Design the piece that joins an upright frame bar to a gimbal pivot on a flying camera carrier. Crews must be able to slide it along the bar to balance the load, then lock it.

- Bar: 40 x 40 mm aluminium tube with 2 mm walls. Its inner face is the datum.
- Pivot pin: square to that face, 15.04 mm shank for a press fit, with a 25 mm head 2.8 mm thick that has two flats 18 mm apart. The head lies against the bar's side of your piece.
- A flat cap, 62 x 80 mm, closes the clamp over the bar's outer face with four M4 screws on a 51 x 64 mm grid.
- The gimbal's beam ends 11 mm inside the datum; stay clear of it.
- Load per pivot: 245 N along the bar, and 13.6 N m about the pin, reversing.
- Outdoor use. Two per carrier, 24 a year.

The piece has to grip a tube without marking it, hold a pin against twist and fit in 11 mm. I mill it from 6061 billet in two set-ups, with the side hole drilled afterwards.

A 10 mm back plate, 80 mm high, leaves 1 mm to the beam. Four prongs pass the bar, 40.2 mm apart, so it slides. They are 39 mm long against the bar's 40, so the cap presses on the bar before it meets them. With 2 kN in each screw and a friction of 0.15, the two faces hold 4 x 2,000 x 0.15 x 2 = 2.4 kN against 245 N.

A set screw through one prong takes up the side play. It needs a nylon tip, as bare steel would score the tube when the piece slides.

The pin's shank is pressed into a 15 mm bore, and its flats sit in a pocket 18.06 mm wide and 3 mm deep. If the flats carried all 13.6 N m, they would press with about 48 MPa on average, well below the alloy's yield.

The model, in FreeCAD:

```python
"""Clamp body. z runs outward through the bar, from its inner face."""

import FreeCAD as App
import Part
from FreeCAD import Vector

PITCH = {2.5: 0.45, 3: 0.5, 4: 0.7, 5: 0.8, 6: 1, 8: 1.25, 12: 1.5, 24: 1}
SLIP, LEAD_IN = 0.06, 0.5
CLAMP_W = 62
CLAMP_H = 80
CLAMP_BAND = 16
CLAMP_WALL = 10
CLAMP_GRID = (51, 64)
PIVOT_SHANK, PIVOT_HEAD, PIVOT_FLATS, PIVOT_HEAD_T = 15, 25, 18, 3
BAR = 40
X = Vector(1, 0, 0)
Z = Vector(0, 0, 1)


def grid_of(size, z=0):
    return [Vector(i * size[0] / 2, j * size[1] / 2, z) for i in (-1, 1) for j in (-1, 1)]


def pad(places, size, height, r=0):
    """A rectangle with round corners, extruded from each place."""
    corner = Vector(-size[0] / 2, -size[1] / 2, min(height, 0))
    shape = Part.makeBox(size[0], size[1], abs(height), corner)
    if r:
        shape = shape.makeFillet(r, [e for e in shape.Edges if e.BoundBox.ZLength > 1])
    return [shape.translated(p) for p in places]


def pocket(places, size, depth, r=0):
    return pad(places, size, -depth, r)


def drill(places, d, depth, axis=Z):
    """Holes whose axis points out of the metal."""
    return [Part.makeCylinder(d / 2, depth, p, axis * -1) for p in places]


def sink(places, d, width):
    return [Part.makeCone(d / 2 + width, d / 2, width, p, Z * -1) for p in places]


def seat(places, d, depth):
    """A reamed or bored hole with its lead-in."""
    return drill(places, d, depth) + sink(places, d, LEAD_IN)


def tap(places, d, depth):
    """A blind thread, with the tap drill running on under it."""
    return drill(places, d, depth) + drill(places, d - PITCH[d], depth + 3 * PITCH[d])


CLAMP_SETTER = Vector(CLAMP_W / 2, (CLAMP_H - CLAMP_BAND) / 2, 15)  # takes up the bar's side play

body = pad([Vector()], (BAR + 0.2, CLAMP_H), -CLAMP_WALL)[0]
bands = [Vector(0, s * (CLAMP_H - CLAMP_BAND) / 2, 0) for s in (1, -1)]
body = body.multiFuse(pad(bands, (CLAMP_W, CLAMP_BAND), -CLAMP_WALL)).removeSplitter()
body = body.makeFillet(4.5, [e for e in body.Edges
                             if e.BoundBox.ZLength > 1 and abs(e.CenterOfMass.x) < BAR / 2 + 1])
prong = (CLAMP_W - BAR - 0.2) / 2
prongs = pad(grid_of((CLAMP_W - prong, CLAMP_H - CLAMP_BAND)), (prong, CLAMP_BAND), BAR - 1)
body = body.multiFuse(prongs).removeSplitter()

cuts = tap(grid_of(CLAMP_GRID, BAR - 1), 4, 13)
cuts += drill([CLAMP_SETTER], 4, prong, X)
cuts += pocket([Vector()], (PIVOT_FLATS + SLIP, PIVOT_HEAD + 5), PIVOT_HEAD_T, 4.5)  # keys the pivot pin
cuts += seat([Vector(0, 0, -PIVOT_HEAD_T)], PIVOT_SHANK, CLAMP_WALL)
for tool in cuts:
    body = body.cut(tool)

result = body.removeSplitter()
Part.show(result)
```
